The spine of a motor-driven vertical slide is yours. Datum: centre of its front face, x upward, y across.

- End plates lie against its top and bottom edges, 225 mm apart. Their M8 clearance holes are at y = ±20 and ±60, 8 mm behind the front face. On the same line they take 5 mm dowels, at y = ±46 below and ±40 above.
- Two risers on the front carry rails at y = ±53. Each has M6 clearance holes at x = -60, 0 and 60 and takes 5 mm dowels at x = ±75.
- The carriage has a boss with a rubber ring, 32 mm across, which reaches 5 mm behind the front face, at x = -9 in mid-travel. It must stop the carriage at ±42 mm.

A motor stall lifts the tool with 1,357 N, 65 mm in front of you. Keep it light. 300 a year, among chips.

A stall sets the thickness: 1,357 N × 73 mm to the plate's middle is 99 N m at the lower joint. With 16 mm of 6061-T6 and four M8 at 12 kN, the joint opens at 48 kN × 15/6 mm = 120 N m. The plate itself sees about 22 N/mm² across the 105 mm of width that the slot and riser screws leave whole.

It is milled from plate, 225 x 150 mm: both faces first, then each end with the plate upright. The M8 threads are 16 mm deep and have 4 mm of metal on either side.

A slot 116 mm long, 33 wide and 6 deep takes the rubber ring and ends the travel at 42 mm each way. The unlike dowel pitches keep the two end plates from being swapped. Four more 6.6 mm holes go through, 196 x 60 mm apart.

CAD program (build123d, mm):

```python
"""Back plate."""

from build123d import *

def grid(dx, dy, x=0, y=0):
    """The four corners of a rectangle dx by dy about (x, y)."""
    return [(x + i * dx / 2, y + j * dy / 2) for i, j in ((-1, -1), (1, -1), (1, 1), (-1, 1))]


def row(pitch, count, y=0):
    """Evenly spaced places along x, centred on x = 0."""
    return [((k - (count - 1) / 2) * pitch, y) for k in range(count)]


EDGE = 0.5  # chamfer round both faces of a plate
CORNER = 1  # radius of a plate's corners
LEAD_IN = 0.3  # chamfer of a dowel hole
PITCH = {3: 0.5, 4: 0.7, 5: 0.8, 6: 1, 8: 1.25}  # ISO coarse threads
CLEAR = {3: 3.4, 4: 4.5, 5: 5.5, 6: 6.6, 8: 9}  # ISO 273 clearance holes
RUN_OUT = 3  # pitches of core hole under a blind thread
DOWEL_D = 5
DOWEL_DEPTH = 7
EDGE_THREAD = 16  # depth of the threads in the edges of plates
SPAN = 225  # between the end plates
RAIL_PITCH = 60
RISER_SCREWS = row(RAIL_PITCH, 3)
RISER_DOWELS = row(150, 2)
STOP_AT = -9
BUFFER_D = 32
SLOT_PLAY, SLOT_DEPTH = 1, 6
COLUMN_W = 150
BACK_T = 16  # with four M8 at 12 kN in each edge, the joints stay shut up to 120 N m
BACK_HOLES = grid(196, 60)
Z_RAILS = 106
Z_STROKE = 80
Z_OVERRUN = 2  # from each end of the working stroke to the buffer
Z_TRAVEL = Z_STROKE + 2 * Z_OVERRUN
Z_END_SCREWS = (-60, -20, 20, 60)
BOTTOM_PINS, TOP_PINS = (-46, 46), (-40, 40)  # unlike, so that the ends cannot be swapped


def across(ys, spots):
    """A pattern repeated at each of the places ys across a slide."""
    return [(x, y + v) for y in ys for x, v in spots]


Z_LINES = (-Z_RAILS / 2, Z_RAILS / 2)
HIGH = (Align.CENTER, Align.CENTER, Align.MAX)


def plate(length, width, thickness, y=0, z=0, corner=CORNER):
    with BuildPart() as blank:
        with BuildSketch(Plane.XY.offset(z)):
            with Locations((0, y)):
                RectangleRounded(length, width, corner)
        extrude(amount=thickness)
        levels = blank.edges().group_by(Axis.Z)
        chamfer(levels[0] + levels[-1], EDGE)
    return blank.part


def on(face, spots):
    return Locations(*[face.location * Pos(x, y) for x, y in spots])


def upper(z):
    return Plane.XY.offset(z)


def drilled(face, spots, d):
    with on(face, spots):
        Hole(d / 2)


def tapped(face, spots, size, depth=None):
    with on(face, spots):
        Hole(size / 2, depth)
        if depth:
            Hole((size - PITCH[size]) / 2, depth + RUN_OUT * PITCH[size])


def reamed(face, spots, d, depth=None, lead=LEAD_IN):
    with on(face, spots):
        Hole(d / 2, depth)
        Cone(d / 2, d / 2 + lead, lead, align=HIGH, mode=Mode.SUBTRACT)


def stop_slot(travel, d):
    with BuildSketch() as slot:
        with Locations((STOP_AT, 0)):
            SlotOverall(travel + d, d + SLOT_PLAY)
    extrude(slot.sketch, amount=-SLOT_DEPTH, mode=Mode.SUBTRACT)


with BuildPart() as back:
    add(plate(SPAN, COLUMN_W, BACK_T, z=-BACK_T))
    stop_slot(Z_TRAVEL, BUFFER_D)
    tapped(upper(0), across(Z_LINES, RISER_SCREWS), 6)
    reamed(upper(0), across(Z_LINES, RISER_DOWELS), DOWEL_D, DOWEL_DEPTH)
    drilled(upper(0), BACK_HOLES, CLEAR[6])
    for way, pins in ((-1, BOTTOM_PINS), (1, TOP_PINS)):
        edge = Plane((way * SPAN / 2, 0, -BACK_T / 2), x_dir=(0, 1, 0), z_dir=(way, 0, 0))
        tapped(edge, [(y, 0) for y in Z_END_SCREWS], 8, EDGE_THREAD)
        reamed(edge, [(y, 0) for y in pins], DOWEL_D, DOWEL_DEPTH)

result = back.part
```
